A pallet stacker's support leg ends in a nose that steers it between the pallet's blocks. The nose's top plate exists; we need the wall that closes it below and takes the knocks.

Datum is the end of the leg, a tube 120 mm wide whose lower face is 45 mm below the plate's underside. The plate is 120 mm wide there. Its straight flanks narrow to 71 mm at 169 mm out, and a 36 mm radius closes the tip at 200 mm. The nose dips by 6°: the plate's underside is 75 mm above the floor at the leg and 54 mm at the tip. Keep at least 25 mm off the floor everywhere. The wall must not stand out past the plate. Indoor use, 600 a year.

One strip can follow both flanks and the tip, so the wall has no joint where it meets the pallet. I cut it from 4 mm S235 by laser, roll it to the plate's outline and weld it under the plate and to the leg. Its outer face is flush with the plate's edge.

The depth cannot stay constant. At the leg the strip is 44 mm deep, 1 mm short of the tube's lower face. The same depth at the tip would end 10 mm above the floor, because the nose dips. So the lower edge rises from 5 mm out to 163 mm out, and from there to the tip the strip is 16 mm deep. That leaves about 31 mm under the root and 38 mm under the tip.

The taper is cut in the flat, before rolling.

CAD program (CadQuery, mm):

```python
"""Leg skirt."""

from math import acos, atan2, cos, degrees, hypot, radians, sin, tan
import cadquery as cq


def polar(r, angle):
    return r * cos(radians(angle)), r * sin(radians(angle))


FORK_T = 5
SKIRT_T = 4
LEG_W = 120
LEG_H = 50
LEG_NOSE = 200
LEG_TIP_R = 36
LEG_TIP_H = 16


def nose_outline(width, length, r):
    """Plan of a fork's or leg's nose: the right root corner, the end of the flank, and the flank's angle."""
    reach = hypot(width / 2, length - r)
    angle = degrees(acos(r / reach) - atan2(length - r, width / 2))
    x, y = polar(r, angle)
    return (width / 2, 0), (x, length - r + y), angle


def nose_skirt(width, length, r, root_h, tip_h):
    """A strip rolled round the nose under its plate; it hangs from z = 0 and grows shallower toward the tip."""
    root, flank, angle = nose_outline(width, length, r)
    inward = cq.Vector(*polar(-SKIRT_T, angle))
    along = (cq.Vector(*flank) - cq.Vector(*root)).normalized()
    # The strip's ends are square to the flanks, with their inner corners on y = 0
    outer_start = cq.Vector(*root) + along * (SKIRT_T * tan(radians(angle)))
    inner_start = outer_start + inward
    outer_end = cq.Vector(*flank)
    inner_end = outer_end + inward

    strip = (
        cq.Workplane("XY")
        .moveTo(outer_start.x, outer_start.y)
        .lineTo(outer_end.x, outer_end.y)
        .threePointArc((0, length), (-outer_end.x, outer_end.y))
        .lineTo(-outer_start.x, outer_start.y)
        .lineTo(-inner_start.x, inner_start.y)
        .lineTo(-inner_end.x, inner_end.y)
        .threePointArc((0, length - SKIRT_T), (inner_end.x, inner_end.y))
        .lineTo(inner_start.x, inner_start.y)
        .close()
        .extrude(-root_h)
    )
    below = (
        cq.Workplane("YZ")
        .polyline([(5, -root_h), (flank[1] - 6, -tip_h), (length + 1, -tip_h), (length + 1, -root_h)])
        .close()
        .extrude(width, both=True)
    )
    return strip.cut(below)


result = nose_skirt(LEG_W, LEG_NOSE, LEG_TIP_R, LEG_H - FORK_T - 1, LEG_TIP_H)
```
